Two of these cross-members sit under the wire feeder on a robot's arm, so 2,000 a year. Each ties two upright side plates together and carries one end of the feeder.

The plates are 6 mm steel, with their inner faces 194 mm apart. Where the member meets them they end in tabs 26 mm wide, whose top edge is the level for its upper side. Taking the midpoint between the plates as datum, the feeder has M6 threads at 60 mm to each side. It stands on 8 mm spacers of 20 mm diameter, and its threads are 14 mm deep. The M6 × 25 screws come from below.

The feeder weighs 5.5 kg and the arm's jerks triple that, to about 160 N. The members stand 185 mm apart, and the feeder's middle lies 132 mm behind the front one, so the rear one takes about 115 N and the front one 46 N. Each also has to keep the side plates square to each other. Weld spatter all round.

This is a flat bar of S235, 194 × 24 × 6 mm, laser-cut with its two 6.6 mm holes in the same pass. Its length is the gap between the plates, so the ends butt against them and are welded. Those welds help to keep the side plates square.

The 24 mm width stays within the 26 mm tabs and fully supports the 20 mm spacers. The thickness suits the screws: of their 25 mm, 6 mm lie in the bar and 8 mm in the spacer, and 11 mm reach into the feeder's 14 mm threads.

Strength is no concern. On the rear member, which bears more, each screw brings 58 N, 37 mm from the nearer plate, or about 2,100 Nmm. Across a hole, 17.4 × 6 mm of steel remain, which gives some 20 MPa.

The part in CadQuery (millimetres):

```python
"""Bracket bar."""

import cadquery as cq

CLEAR = {3: 3.4, 4: 4.5, 5: 5.5, 6: 6.6, 8: 9, 10: 11, 12: 13.5, 16: 18.5}
PAD_FACE = 97
RAIL_SHEET = 6
POSTS = (105, 290)
FEEDER_SCREWS = [(x, y) for x in POSTS for y in (-60, 60)]


def make_bracket_bar():
    return (
        cq.Workplane("XY")
        .rect(24, 2 * PAD_FACE)
        .extrude(-RAIL_SHEET)
        .faces(">Z")
        .workplane(origin=(0, 0, 0))
        .pushPoints([(0, y) for _, y in FEEDER_SCREWS[:2]])
        .hole(CLEAR[6])
    )


result = make_bracket_bar()
```
